- Both check valves of a small air pump: one lets air into the chamber, the other lets it out. 100 strokes a second, 8 mL/s, and they should open fully at about 3 kPa.
- It's clamped between a chamber plate and a port cover, in a recess 0.5 mm deep that follows the sheet's outline, corners too, with 0.2 mm to spare all round. Datum: the plates' centre.
- Inlet port: 1.6 mm, at x = 3, y = 2.5, in the cover. Air pushes toward the chamber, where there's 1 mm of room to lift.
- Outlet port: 1.6 mm, at x = -3, y = 2.5, in the chamber plate. Air pushes toward the cover, with 3 mm of room.
- Plate screws: 2.5 mm holes at x = ±7, y = ±8.5.
- It must seal round both ports and can't be allowed to go in turned round.
- Clean air, 5 to 40 °C; 30,000 a year.

Two separate valves would mean two tiny parts to place. One moulded silicone sheet does both, because each flap has its port on the opposite face.

Each flap is a tongue 3 mm wide and 4.5 mm long with a round tip, freed by a 0.6 mm slit. It overlaps its port by 0.7 mm all round. At 3 kPa the port's 2 mm² gives 6 mN. With rubber of about 2.5 MPa the flap's stiffness is near 0.015 N/mm, so it lifts 0.4 mm. That opens as much area round the port as the port itself has.

The sheet is 0.6 mm thick in a 0.5 mm recess, a squeeze of 17%, which seals the edges. The unsqueezed flaps stand about 0.05 mm proud and so rest lightly on their seats.

The outline is 14 x 9.6 mm and leaves at least 1.8 mm of rubber beside each slit. Two corners have a 4 mm radius and two have 1 mm, so it only fits its recess the right way round.

The model, in build123d:

```python
"""Flap sheet."""

from build123d import *

SHEET_SIZE = (14, 9.6)
SHEET_THICK = 0.6
FLAP_X = 3
FLAP_Y = 2.5
FLAP_WIDE = 3
FLAP_LONG = 3
FLAP_SLIT = 0.6


def flap_room(x, more, z0, z1):
    """A flap's outline, `more` larger at its sides and tip."""
    with BuildPart() as room:
        with BuildSketch(Plane.XY.offset(z0)):
            with Locations((x, FLAP_Y)):
                Circle(FLAP_WIDE / 2 + more)
                Rectangle(FLAP_WIDE + 2 * more, FLAP_LONG, align=(Align.CENTER, Align.MAX))
        extrude(amount=z1 - z0)
    return room.part


def sheet_blank(more):
    """The flap sheet's outline, `more` larger all round; its two large corners key it in its seat."""
    with BuildPart() as blank:
        with BuildSketch() as plan:
            with Locations((0, FLAP_Y - 0.7)):
                Rectangle(*(size + 2 * more for size in SHEET_SIZE))
            fillet(plan.vertices().group_by(Axis.Y)[-1], 4 + more)
            fillet(plan.vertices().group_by(Axis.Y)[0], 1 + more)
        extrude(amount=SHEET_THICK)
    return blank.part


with BuildPart() as sheet:
    add(sheet_blank(0))
    add([flap_room(x, FLAP_SLIT, 0, 1) - flap_room(x, 0, 0, 1) for x in (FLAP_X, -FLAP_X)], mode=Mode.SUBTRACT)

result = sheet.part
```
